Cover for a slide-in drone battery. Coordinates are the aircraft's: x from the middle, y aft, z up.

The case below is 21 mm wide, with 0.9 mm walls and its rim at z 14.4, from y −14 to 65.5. Its front end narrows by 1.1 mm a side over 2.4 mm. Inside, two ribs at y 0.4 to 1.4 leave 14 mm between them, and the cell lies from y 1.7 to 51.7, almost up to the rim.

The charging board's top is level with the rim. As the battery goes in, front end first, two spring contacts, 4.6 mm wide at x ±5, run in over its front edge. They come to rest on its pads at about y −10.5. A red charging lamp on the board, at y −5.6, must be seen.

The bay's roof is at z 15.6 as far aft as y 57.5; behind that the battery is in the open, for thumb and finger. It must stay shut for good. Yearly: 200,000.

Between rim and roof there is 1.2 mm. A flat plate 1 mm thick leaves 0.2 mm to slide. It is an ABS injection moulding, like a case it can be welded to ultrasonically, which keeps the cell shut in without screws. With a flat underside on the rim, nothing would start the melt, so the weld would be patchy and could open. A pointed ridge, 0.25 mm high and 0.5 mm wide at its root, therefore runs along the middle of the case's side and rear walls, from the end of the front's taper. Spread over the 0.9 mm wall, the ridge melts down to 0.07 mm at most, which still leaves 0.13 mm to slide.

Two slots, 6.4 mm wide, run 9 mm back from the front edge. They are open at the front, so the contacts slide straight onto the board instead of climbing over the lid. Between them a window of 1.8 × 3.4 mm shows the lamp.

Two ribs, 0.8 mm deep, locate the lid before welding; while it still stands on its ridge, they reach 0.55 mm into the case. One fits between the case's ribs ahead of the cell and the other lies inside the rear wall, so neither presses on the cell.

The front follows the case's taper, and its upper edge is bevelled by 0.54 mm to enter under the roof. At the rear a rib, 14 mm wide and 1.6 high, gives the thumb a hold.

The model, in CadQuery:

```python
"""Battery lid."""

import math
import cadquery as cq

RIB = 1.0
PLAY = 0.2  # between moulded pieces that run or slide
CASE_W, CASE_WALL, CASE_Y, CASE_Z = 21, 0.9, (-14, 65.5), (5.8, 14.4, 15.4)
CASE_NOSE, CASE_NOSE_L, LID_BEVEL = 1.1, 2.4, 0.6  # the nose tapers on all sides
GRIP_W, GRIP_T, GRIP_H = 14, 1.2, 1.6
CHARGER_Y = (-12.8, 0.2)
CHARGE_LAMP_Y, CHARGE_WINDOW = -5.6, (1.8, 3.4)
CONTACT_X = 5
CONTACT_SLOT = (6.4, 9)  # width and length in the lid
WELD_RIDGE = (0.5, 0.25)  # width at its root and height, as moulded; it melts on the case's rim


def tan(degrees):
    return math.tan(math.radians(degrees))


def whole(half):
    """A half outline with its mirror image, anticlockwise."""
    return [*half, *((-x, y) for x, y in reversed(half) if x)]


def drafted(half, y0, y1, z, height, lean):
    """A block from -half to half and y0 to y1 at z, that narrows over its height."""
    return (
        cq.Workplane("XY", origin=(0, (y0 + y1) / 2, z))
        .rect(2 * half, y1 - y0)
        .extrude(height, taper=lean)
    )


def grip(z, way):
    """The rib across the lid's rear end, by which the thumb pulls the battery out."""
    back = CASE_Y[1] - 0.5
    return drafted(GRIP_W / 2, back - GRIP_T, back, z, way * GRIP_H, 3)


(front, back), (_, under, top) = CASE_Y, CASE_Z
lid = (
    cq.Workplane("XY", origin=(0, 0, under))
    .polyline(whole([(CASE_W / 2 - CASE_NOSE, front), (CASE_W / 2, front + CASE_NOSE_L), (CASE_W / 2, back)]))
    .close()
    .extrude(top - under)
)

# the contacts run in on the board's pads
slots = (
    cq.Workplane("XY", origin=(0, 0, under))
    .pushPoints([(CONTACT_X, front), (-CONTACT_X, front)])
    .rect(CONTACT_SLOT[0], 2 * CONTACT_SLOT[1])
    .extrude(top - under)
    .edges("|Z")
    .fillet(1)
)
# the charging lamp stands in this window
window = (
    cq.Workplane("XY", origin=(0, CHARGE_LAMP_Y, under))
    .rect(*CHARGE_WINDOW)
    .extrude(top - under)
    .edges("|Z")
    .fillet(0.4)
)
bevel = (
    cq.Workplane("YZ")
    .polyline([(front - 0.1, top - LID_BEVEL), (front + 1.0, top + 0.01), (front - 0.1, top + 0.01)])
    .close()
    .extrude(CASE_W, both=True)
)
lid = lid.cut(slots).cut(window).cut(bevel)

# two ribs locate it on the case, one before the cell and one behind
for half, y in ((6.9, CHARGER_Y[1] + PLAY), (CASE_W / 2 - CASE_WALL - 0.1, back - CASE_WALL - 0.1 - RIB)):
    lid = lid.union(drafted(half, y, y + RIB, under, -0.8, 10))

# the ridge that starts the weld, along the middle of the case's side and rear walls
root, high = WELD_RIDGE
outer, inner, start = (CASE_WALL - root) / 2, (CASE_WALL + root) / 2, front + CASE_NOSE_L
lean = 44  # at 45 degrees its crest would have no width to draw
crest = inner - high * tan(lean)  # from the lid's edge to the crest's inner side
ridge = drafted(CASE_W / 2 - outer, start, back - outer, under, -high, lean).cut(
    drafted(CASE_W / 2 - crest, front, back - crest, under - high, high, lean)
)
lid = lid.union(ridge).union(grip(top, 1))

result = lid
```
